- Closes the top of a drone's tail, and holds the power board and the plug on which the battery lands.
- Datum: centre plane X 0, ground Z 0, frame origin Y 0; the tail points to +Y. Millimetres.
- Lower shell: meets the lid at Z 618; 3.5 mm tapping screws come up at X +/-168, Y 296 and X +/-88, Y 232.
- Power board: hangs on rubber grommets, tops at Z 637.7, at X +/-73, Y 180 and 276. It must float a little.
- Plug on that board: 84 x 14, centre Y 192, top at Z 657, with a flat rubber seal round it.
- Battery head: overhangs the plug, underside at Z 659.5.
- Catch staple: 3 mm wire, legs at X +/-9, Y 225, top at Z 662.5. It holds a 12 kg battery.
- Antennas: 42 mm, at X +/-156, Y 227, Z 676.
- Frame rails: X 170 to 195, tops up to Z 630, ending by Y 232.
- Arm brackets: on the rails' outer faces, from X 195 outward, tops up to Z 641, back to Y 234 at the rail.
- Sun and spray.
- 20,000 a year.

The battery's head has to come down to Z 659.5 while the antennas sit at 676. So the lid is high at both sides and has a sloping recess in the middle, with a round collar under each antenna.

The plug must find the battery's socket by itself. Its opening is 87 x 17 mm, 1.5 mm larger all round than the plug, and a shallow seat takes the seal that covers this gap. The board hangs from four posts inside, so the plug's height above it depends on one moulding.

The staple's legs go down into two posts, which gives the bond depth against the battery's pull. The holes are 3.2 mm, which leaves the adhesive 0.1 mm all round the wire; at 3 mm, the wire's own size, the legs would scrape it off or not go in. Four more posts reach the seam and take the tapping screws from below. No screw shows on top, where water would stand.

ASA with 2.5 mm walls suits the sun. Notches in the lower edge clear the rails and the arm brackets.

CAD program (CadQuery, mm):

```python
"""Tail lid."""

import math
import cadquery as cq

SIDES = (1, -1)
PILOT = {2.9: 2.3, 3.5: 2.7}
DRAFT = 1
WALL = 2.5
BOARD_MARGIN = 5
TAIL_R = 8
TAIL_SEAM = 618
TAIL_LID = [(0, 190, 674, 90, 80), (0, 190, 674, -90, 62), (0, 166, 618, -90, 1.5), (0, 326, 618, 90, 14), (200, 280, 618, 0, 6), (200, 290, 618, 48, 12), (176, 227, 664, 8, 42), (0, 0, 580, 0, -90)]
TAIL_RECESS = [(74, 190, 655, 4, -42), (0, 190, 655, -90, -84), (0, 100, 0, -90, 0), (0, 400, 0, 90, 0), (0, 0, 720, 0, 90)]
TAIL_FIELD, TAIL_STUDS = (-56, 56, -52, 40, 8), (-38, 38)  # a shallow field in the recess, and two blanking studs in it
TAIL_SCREWS = [(side * x, y) for side in SIDES for x, y in ((168, 296), (88, 232))]
ANTENNA_AT = (156, 227)
ANTENNA_FOOT = 676
POWER_BOARD, POWER_BOARD_AT, POWER_BOARD_T = (160, 110), (0, 228, 633), 3.2
GROMMET_LIP = 1.5
PLUG_Y = 192
BATTERY_CATCH = (0, 222, 674)
STAPLE_HALF = 9
PLUG_SEAL = (-48, 48, -12.5, 12.5, 11)
PLUG_LAND = 655


def at_z(z, x=0, y=0):
    return cq.Workplane("XY", origin=(x, y, z))


def polar(r, angle):
    return r * math.cos(math.radians(angle)), r * math.sin(math.radians(angle))


def oblong(u0, u1, v0, v1, r):
    return cq.Sketch().push([((u0 + u1) / 2, (v0 + v1) / 2)]).rect(u1 - u0, v1 - v0).reset().vertices().fillet(r)


def faceted(facets, radius, inset=0):
    """A convex body with rounded edges, symmetric in x. A facet is a point on it, and the heading (from +x toward +y) and rise of its normal."""
    block = cq.Workplane("XY").box(3000, 3000, 3000)
    for x, y, z, heading, rise in facets:
        level, up = polar(1, rise)
        across, along = polar(level, heading)
        for side in SIDES if abs(across) > 1e-6 else (1,):
            normal = cq.Vector(side * across, along, up)
            plane = cq.Plane(cq.Vector(side * x, y, z) - normal * radius, normal=normal)
            block = block.cut(cq.Workplane(plane).rect(9000, 9000).extrude(6000))
    skin = block.solids().val().shell([], radius - inset)
    return cq.Workplane(obj=cq.Solid.makeSolid(skin.outerShell()))


def board_holes(width, length):
    return [(x * (width / 2 - BOARD_MARGIN), y * (length / 2 - BOARD_MARGIN)) for x in SIDES for y in SIDES]


ANTENNAS = [(side * ANTENNA_AT[0], ANTENNA_AT[1]) for side in SIDES]
POWER_HOLES = board_holes(POWER_BOARD[0] - 4, POWER_BOARD[1] - 4)
POWER_POSTS = [(u, POWER_BOARD_AT[1] + v) for u, v in POWER_HOLES]
POWER_BOARD_TOP = POWER_BOARD_AT[2] + POWER_BOARD_T
STAPLE_Y, STAPLE_Z, STAPLE_D, STAPLE_LEG = BATTERY_CATCH[1] + 3, BATTERY_CATCH[2] - 13, 3, 22
STAPLE_HOLE = STAPLE_D + 0.2  # leaves the adhesive 0.1 all round the wire


def tail_lid_body(inset=0):
    body = faceted(TAIL_LID, TAIL_R, inset).cut(faceted(TAIL_RECESS, 6, -inset))
    collar = cq.Workplane(obj=cq.Solid.makeCone(30 - inset, 28 - inset, 30 - inset))
    if inset < 3:
        collar = collar.faces(">Z").edges().fillet(3 - inset)
    for x, y in ANTENNAS:
        body = body.union(collar.translate((x, y, ANTENNA_FOOT - 30)))
    return body


def tail_lid_notches():
    hem = [(130, 600), (130, 648), (245, 637), (268, 617), (268, 600)]
    flank = [(166, 600), (170, 660), (300, 660), (300, 600)]
    notch = (
        cq.Workplane("YZ", origin=(150, 0, 0)).polyline(hem).close().extrude(150)
        .intersect(cq.Workplane("XZ", origin=(0, 100, 0)).polyline(flank).close().extrude(-200))
    )
    return notch, notch.mirror("YZ")


def make_tail_lid():
    staple = [(side * STAPLE_HALF, STAPLE_Y) for side in SIDES]
    lid = tail_lid_body().cut(tail_lid_body(WALL))

    post_limit, hole_limit = tail_lid_body(1), tail_lid_body(WALL + 0.5)
    for spots, z, d, hole in (
        (TAIL_SCREWS, TAIL_SEAM, 6.4, PILOT[3.5]),
        (POWER_POSTS, POWER_BOARD_TOP + GROMMET_LIP, 7, PILOT[2.9]),
        (staple, STAPLE_Z - STAPLE_LEG, 7, STAPLE_HOLE),
    ):
        lid = lid.union(at_z(z).pushPoints(spots).circle(d / 2).extrude(50, taper=-0.6).intersect(post_limit))
        lid = lid.cut(at_z(z).pushPoints(spots).circle(hole / 2).extrude(20).intersect(hole_limit))

    lid = lid.intersect(at_z(TAIL_SEAM).box(1000, 1000, 200, centered=(True, True, False)))
    for notch in tail_lid_notches():
        lid = lid.cut(notch)

    tilt = math.radians(90 + TAIL_RECESS[1][4])
    floor = cq.Plane(origin=TAIL_RECESS[1][:3], xDir=(1, 0, 0), normal=(0, math.sin(tilt), math.cos(tilt)))
    lid = lid.cut(cq.Workplane(floor).workplane(offset=-0.5).placeSketch(oblong(*TAIL_FIELD)).extrude(3))

    seal = oblong(*PLUG_SEAL)
    lid = lid.union(at_z(PLUG_LAND - 3, y=PLUG_Y).placeSketch(seal).extrude(3))
    lid = lid.cut(at_z(PLUG_LAND, y=PLUG_Y).placeSketch(seal).extrude(3))

    lid = lid.union(at_z(650, y=STAPLE_Y).placeSketch(oblong(-15, 15, -4.5, 4.5, 4.4)).extrude(2, taper=5))
    lid = lid.union(at_z(649.5).pushPoints([(x, STAPLE_Y) for x in TAIL_STUDS]).circle(2.5).extrude(2, taper=5))

    lid = lid.cut(at_z(PLUG_LAND - 7, y=PLUG_Y).placeSketch(oblong(-43.5, 43.5, -8.5, 8.5, 7)).extrude(12, taper=DRAFT))
    lid = lid.cut(at_z(640).pushPoints(staple).circle(STAPLE_HOLE / 2).extrude(15))
    return lid.cut(at_z(ANTENNA_FOOT - 5).pushPoints(ANTENNAS).circle(3).extrude(15))


result = make_tail_lid()
```
